A 150 mm foam ball, pink so that ground cameras can follow it, rides on top of a climbing robot. Design the seat that joins it to three mast tubes; ten a year.

Datum: ball centre, x right, y rearward, z up, in mm. Each tube ends in a flange with a pin, 12 in diameter and 12 long. The flange faces are centred at (±30.1, −74.4, −57.7), their pins pointing along (∓0.265, 0.656, 0.707), and at (0, 92.9, −70.1), its pin along (0, −0.766, 0.643). The tubes are loose until the seat is on; their feet are screwed to the robot's deck last.

Camera wires leave the ball at its lowest point through a 14 mm hole. Keep everything above z = −35 free, and hide as little of the colour below as you can. Ball and camera weigh about 3 N and may hang upside down. Outdoor use.

The pins arrive from three directions, two of them 16 mm off the ball's centre, so a printed nylon piece is the simple way to meet them all.

The seat is a bowl with a 1.9 mm wall and a 75.1 mm inner radius, which leaves 0.1 mm for glue. The glue holds the ball when it hangs upside down. The bowl's rim lies at z = −38.5, so about three quarters of the ball's surface stays uncovered, and a thicker bead stiffens the edge.

Three cones grow from the bowl to the flanges, 20 mm wide at their ends and wider towards the ball. Each has a 12.2 mm bore, 12.6 mm deep, so the flange seats before the pin bottoms. The pins are glued in one by one, each along its own line, before the feet are screwed down: the seat can't slide onto three fixed pins at once. A 5 mm blend joins them to the thin wall.

A 44 mm hole at the bottom passes the wires. Five oval windows between the cones show more of the colour and save weight.

CAD program (FreeCAD, mm):

```python
"""Ball cradle."""

import FreeCAD as App
import Part
from FreeCAD import Vector
from math import cos, radians, sin, sqrt, tan

UP = Vector(0, 0, 1)
deck_t = 5
deck_z = 36
deck_top = deck_z + deck_t
mast_y = -20
ball_z = 244.5
ball_d = 150
foot_h = 10
foot_reach, strut_azimuth, strut_slope = 216, 22, 45
rear_foot_y, rear_strut_slope = 220, 40
strut_l = 191
strut_sunk = 3
plug_flange_t = 4
plug_pin_d = 12
plug_pin_l = 12
plug_at = strut_l - strut_sunk
cradle_wall, cradle_rim, cradle_bottom, cradle_hole_d, cradle_socket_d, cradle_blend = 2, 38.5, 75.5, 44, 20, 5
cradle_windows = [(0, 56, 14, 10), (68, 50, 21, 14), (-68, 50, 21, 14), (130, 50, 23, 15), (-130, 50, 23, 15)]  # azimuth, dip, half width, half height


def place(point, x, z):
    """A place with these x and z directions."""
    return App.Placement(point, App.Rotation(x, z.cross(x), z, "ZXY"))


def strut_plane(x, y, azimuth, slope):
    """At the top of a foot, z along the strut, x out of its upper side."""
    inward = Vector(-sin(radians(azimuth)), cos(radians(azimuth)), 0)
    return place(
        Vector(x, y, deck_top + foot_h),
        UP * cos(radians(slope)) - inward * sin(radians(slope)),
        inward * cos(radians(slope)) + UP * sin(radians(slope)),
    )


foot_x, foot_y = foot_reach * sin(radians(strut_azimuth)), mast_y - foot_reach * cos(radians(strut_azimuth))
feet = [(-foot_x, foot_y), (foot_x, foot_y), (0, rear_foot_y)]
struts = [
    strut_plane(*feet[0], -strut_azimuth, strut_slope),
    strut_plane(*feet[1], strut_azimuth, strut_slope),
    strut_plane(*feet[2], 180, rear_strut_slope),
]
ball_place = App.Placement(Vector(0, mast_y, ball_z), App.Rotation())

r = ball_d / 2
plug_end = App.Placement(Vector(0, 0, plug_at + plug_flange_t), App.Rotation())
sockets = [ball_place.inverse() * strut * plug_end for strut in struts]

cones = []
for socket, length in zip(sockets, (32, 32, 46)):
    cone = Part.makeCone(cradle_socket_d / 2, cradle_socket_d / 2 + 3, length)
    cone.Placement = socket
    cones.append(cone)
cradle = Part.makeSphere(r + cradle_wall).multiFuse(cones)

# blend the sockets into the ball
seams = [e for e in cradle.Edges if not e.Degenerated and isinstance(e.Curve, Part.BSplineCurve)]
cradle = cradle.makeFillet(cradle_blend, seams)

# keep what lies below the rim
split_z = -cradle_rim - 2.5
cradle = cradle.common(Part.makeBox(300, 300, 100, Vector(-150, -150, split_z - 100)))

# rim bead, its outermost corner rounded
rim = 2 * sqrt((r + cradle_wall) ** 2 - (cradle_rim + 2.5) ** 2)
bead_r = 1.5
low = Vector(rim / 2 - 1.25, 0, -cradle_rim - 5)
corner = Vector(rim / 2 + 2.5, 0, -cradle_rim - 2)
high = Vector(rim / 2 + 1, 0, -cradle_rim)
axis_low = Vector(0, 0, -cradle_rim - 5)
axis_high = Vector(0, 0, -cradle_rim)
to_low = (low - corner).normalize()
to_high = (high - corner).normalize()
inside = (to_low + to_high).normalize()
half = to_low.getAngle(to_high) / 2
arc_start = corner + to_low * (bead_r / tan(half))
arc_mid = corner + inside * (bead_r / sin(half) - bead_r)
arc_end = corner + to_high * (bead_r / tan(half))
bead = Part.Wire([
    Part.makeLine(axis_low, low),
    Part.makeLine(low, arc_start),
    Part.Arc(arc_start, arc_mid, arc_end).toShape(),
    Part.makeLine(arc_end, high),
    Part.makeLine(high, axis_high),
    Part.makeLine(axis_high, axis_low),
])
cradle = cradle.fuse(Part.Face(bead).revolve(Vector(0, 0, 0), UP, 360)).removeSplitter()

cradle = cradle.cut(Part.makeSphere(r + 0.1))
cradle = cradle.cut(Part.makeCylinder(cradle_hole_d, 10, Vector(0, 0, -cradle_bottom - 10)))
cradle = cradle.cut(Part.makeCylinder(cradle_hole_d / 2, ball_d, Vector(0, 0, -ball_d)))

for azimuth, dip, a, b in cradle_windows:
    way = Vector(
        sin(radians(azimuth)) * cos(radians(dip)),
        -cos(radians(azimuth)) * cos(radians(dip)),
        -sin(radians(dip)),
    )
    across = Vector(cos(radians(azimuth)), sin(radians(azimuth)), 0)
    window = Part.Face(Part.Wire(Part.Ellipse(Vector(0, 0, 0), a, b).toShape()))
    window.Placement = place(way * (r - 8), across, way)
    cradle = cradle.cut(window.extrude(way * (cradle_wall + 9)))

for socket in sockets:
    pin = Part.makeCylinder(plug_pin_d / 2 + 0.1, plug_pin_l + 0.6)
    pin.Placement = socket
    cradle = cradle.cut(pin)

result = cradle
Part.show(result)
```
